Four separate arms of a quadcopter meet at its centre, and a small piece there has to line up their roots while the frame is put together; 1,000 are needed a year. Each root has a slot 6.2 mm wide that points at the centre along one of four directions at right angles, with its mouth 7 mm out, and must be able to slide off outward. The piece shares the arms' 5 mm layer between two flat plates, is held at first by an M3 screw at the centre, and must stay clear of 5.7 mm screw heads that may stand in the slots 14.1 mm from the centre; it carries no flight load.

A cross with four fingers meets all four slots at once. I rout it from 5 mm T700 twill carbon-fibre laminate, the same sheet as the arms, so that it fills their layer without holding the plates apart.

The fingers are 6.0 mm wide, which leaves 0.2 mm play in a 6.2 mm slot: the roots are lined up but still slide by hand. They reach 10.8 mm from the centre. That is 3.8 mm past the slots' mouths, and stops about 0.5 mm short of the nearest screw head, whose edge lies at 14.1 − 2.85 = 11.3 mm.

The finger tips have 1 mm radii, so a root finds its way on. The inner corners have 2 mm radii for the cutter. A 3.2 mm hole in the middle takes the temporary M3 screw. All four fingers are alike, so the piece goes in any way round.

The part in build123d (millimetres):

```python
"""Arm key."""

from math import cos, radians, sin
from build123d import *

ARM_T = 5
M3_CLEAR = 3.2
FORK_W = 6.2
KEY_PLAY, KEY_REACH, KEY_THROAT = 0.2, 10.8, 2
KEY_PILOT = (0, 0)  # an M3 screw through this hole holds the key on the bottom plate while the arms go on


def outline(corners, plane=Plane.XY):
    """A face through corners (x, y) or (x, y, radius)."""
    points, radii = [c[:2] for c in corners], [c[2] if len(c) > 2 else 0 for c in corners]
    with BuildSketch(plane) as sketch:
        with BuildLine():
            if any(radii):
                FilletPolyline(*points, radius=radii, close=True)
            else:
                Polyline(*points, close=True)
        make_face()
    return sketch.sketch


def turned(corners, angle, about=(0, 0)):
    """Corners measured from the point about, along the direction angle."""
    c, s = cos(radians(angle)), sin(radians(angle))
    return [((x - about[0]) * c + (y - about[1]) * s, (y - about[1]) * c - (x - about[0]) * s, *rest) for x, y, *rest in corners]


half = (FORK_W - KEY_PLAY) / 2
finger = [(KEY_REACH, -half, 1), (KEY_REACH, half, 1), (half, half, KEY_THROAT)]
with BuildPart() as part:
    extrude(outline([corner for k in range(4) for corner in turned(finger, -90 * k)]), ARM_T)
    with Locations((*KEY_PILOT, ARM_T)):
        Hole(M3_CLEAR / 2)

result = part.part
```
